A thumb and finger swing a cooker's hot egg plate by a small grip in two halves; this is the lower half, 500,000 a year. From the grip's root at the seam, x outward, the plate's metal tang is 10 mm wide and 2.5 mm thick, centred on the seam, ends at x 19 and has a 5 mm hole at x 13.5. At x 0 to 2.5 it bends down, with a 2.5 mm radius inside the bend, to the egg plate, whose top lies 8.75 mm below the seam. The upper half has a 4.7 mm peg through the hole, which takes a 2.2 × 6.5 mm screw with a 4.2 mm head from below. The tang runs at about 135 °C, and the grip takes 50 N sideways and 15 N down at x 20.

Heat decides this part. A solid grip round a 135 °C tang would touch it everywhere, so I hollow the half to a 2.5 mm skin and let the tang lie in air, on a 7 mm boss round the screw and a rib 2 mm wide. Where the guard meets the grip, the room for the tang's bend thins the skin to 1.2 mm. Phenolic stands the tang's heat and conducts little; it is compression-moulded, with the core forming the hollow from the seam side.

The grip is 29 mm long, 18 mm wide and 5 mm thick, with five low ribs for the finger. At the root a guard 21 mm wide reaches 8 mm down, which leaves 0.75 mm to the level of the egg plate's top. A slot through the guard lets the tang's step pass. It is 10.4 mm wide at the seam, with 0.2 mm on each side to take the sideways push, but its 1° draft leaves only 0.06 mm on each side at the guard's end. The tolerances of tang and moulding can use that up, so the slot must be 10.7 mm wide at the seam before the mould is made; it then keeps 0.2 mm at the guard's end.

The screw's head sits in a 4.5 mm well on a seat 3 mm from the seam, below the surface. Skin over the boss and beside the guard stays hottest, so the grip is best held by its end.

The part in FreeCAD (millimetres):

```python
"""Paddle bottom. z = 0 is the seam, and z points down, away from the upper half."""

from math import radians, sqrt, tan
import FreeCAD as App
import Part
from FreeCAD import Vector

DRAFT = 1
CORE_DRAFT = 2
WALL = 2.5
SEAM = 0.4
EGG_T = 2.5
GRIP_T = 5
GUARD_H = 10
PADDLE_X, PADDLE_L, PADDLE_W, PADDLE_GUARD, PADDLE_RIBS, PADDLE_PITCH = 57, 29, 18, (5, 21, 8), 5, 3  # guard: thickness, width, height
GRIP_SEAT = 3
TANG_W = 10
TANG_HOLE = 13.5
TANG_END = PADDLE_X + 19
PADDLE_AIR_X = 4.5
TANG_BOSS_D = 7
TANG_RIB = (7, 2)


def slope(degrees):
    return tan(radians(degrees))


def outline(x0, x1, half, z, r0, r1):
    """Rectangle from x0 to x1, with corner radius r0 at x0 and r1 at x1."""
    corners = [Vector(x0, -half, z), Vector(x1, -half, z), Vector(x1, half, z), Vector(x0, half, z)]
    radii = [r0, r1, r1, r0]
    edges = []
    for k in range(4):
        here, corner, after = corners[k], corners[(k + 1) % 4], corners[(k + 2) % 4]
        r = radii[(k + 1) % 4]
        along = (corner - here).normalize()
        turn = (after - corner).normalize()
        start = corner - along * r
        edges.append(Part.LineSegment(here + along * radii[k], start).toShape())
        if r > 0:
            middle = corner + (turn - along) * (r * (1 - sqrt(0.5)))
            edges.append(Part.Arc(start, middle, corner + turn * r).toShape())
    return Part.Wire(edges)


def drafted_block(x0, x1, half, z, height, draft, r0=0, r1=0):
    """Block that narrows from z to z + height."""
    d = abs(height) * slope(draft)
    base = outline(x0, x1, half, z, r0, r1)
    end = outline(x0 + d, x1 - d, half - d, z + height, max(r0 - d, 0), max(r1 - d, 0))
    return Part.makeLoft([base, end], True, True)


def paddle_block(height, start=0, inset=0):
    end, half, corner = PADDLE_L - inset, PADDLE_W / 2 - inset, 8 - inset
    return drafted_block(start, end, half, 0, height, CORE_DRAFT, r1=corner)


def paddle_hollows():
    """Room for the tang and, below, for its step. The hot tang lies in air, on a boss and a rib, which keeps the grip cool."""
    steps = [(TANG_END - PADDLE_X, EGG_T / 2), (2 * EGG_T, 1.6 * EGG_T), (EGG_T, GUARD_H)]
    boss = Part.makeCone(
        TANG_BOSS_D / 2, TANG_BOSS_D / 2 + GRIP_T * slope(DRAFT), GRIP_T, Vector(TANG_HOLE, 0, 0)
    )
    rib = drafted_block(0, TANG_RIB[0], TANG_RIB[1] / 2, GRIP_T, -GRIP_T, DRAFT)
    air = paddle_block(GRIP_T - WALL, PADDLE_AIR_X, WALL).cut(boss).cut(rib)
    return [air] + [
        drafted_block(-1, x + 0.4, (TANG_W + SEAM) / 2, 0, z, DRAFT)
        for x, z in steps
    ]


thick, width, high = PADDLE_GUARD

paddle = paddle_block(GRIP_T)
rim = [
    e for e in paddle.Edges
    if e.BoundBox.ZMin > GRIP_T - 0.01 and e.BoundBox.XMax > 1
]
paddle = paddle.makeFillet(1.8, rim)


# finger guard
def guard_outline(z):
    d = z * slope(CORE_DRAFT)
    t = d * slope(22.5)  # shift along the sides at the 45 degree corners
    points = [
        (-1, -width / 2 + d),
        (thick - t, -width / 2 + d),
        (7.5 - d, -(PADDLE_W / 2 - 1) + t),
        (7.5 - d, PADDLE_W / 2 - 1 - t),
        (thick - t, width / 2 - d),
        (-1, width / 2 - d),
    ]
    return Part.makePolygon([Vector(x, y, z) for x, y in points + points[:1]])


guard_plan = Part.makeLoft([guard_outline(0), guard_outline(high + 1)], True, True)
profile = [
    (0, 0),
    (7, 0),
    (7, GRIP_T - 1),
    (thick + 0.4, GRIP_T + 0.5),
    (thick, high),
    (high * slope(CORE_DRAFT), high),
]
guard = Part.Face(
    Part.makePolygon([Vector(x, -width, z) for x, z in profile + profile[:1]])
).extrude(Vector(0, 2 * width, 0))
top_edges = [
    e for e in guard.Edges
    if e.BoundBox.ZMin > high - 0.01 and e.BoundBox.YLength > width
]
guard = guard.makeFillet(1, top_edges).common(guard_plan)
paddle = paddle.fuse(guard).removeSplitter()

for k in range(PADDLE_RIBS):
    y = (k - PADDLE_RIBS // 2) * PADDLE_PITCH
    length = 17.5 - y * y / 12
    rib = drafted_block(7, 7 + length, 1.9 / 2, GRIP_T - 0.3, 1, 10, 0.8, 0.8)
    rib.translate(Vector(0, y, 0))
    paddle = paddle.fuse(rib)

for hollow in paddle_hollows():
    paddle = paddle.cut(hollow)

# screw hole and the seat for its head
screw = Part.makeCylinder(2.4 / 2, GRIP_SEAT - EGG_T / 2, Vector(TANG_HOLE, 0, EGG_T / 2))
seat_h = GUARD_H + 1 - GRIP_SEAT
seat = Part.makeCone(
    4.5 / 2, 4.5 / 2 + seat_h * slope(DRAFT), seat_h, Vector(TANG_HOLE, 0, GRIP_SEAT)
)

result = paddle.cut(screw).cut(seat).removeSplitter()
Part.show(result)
```
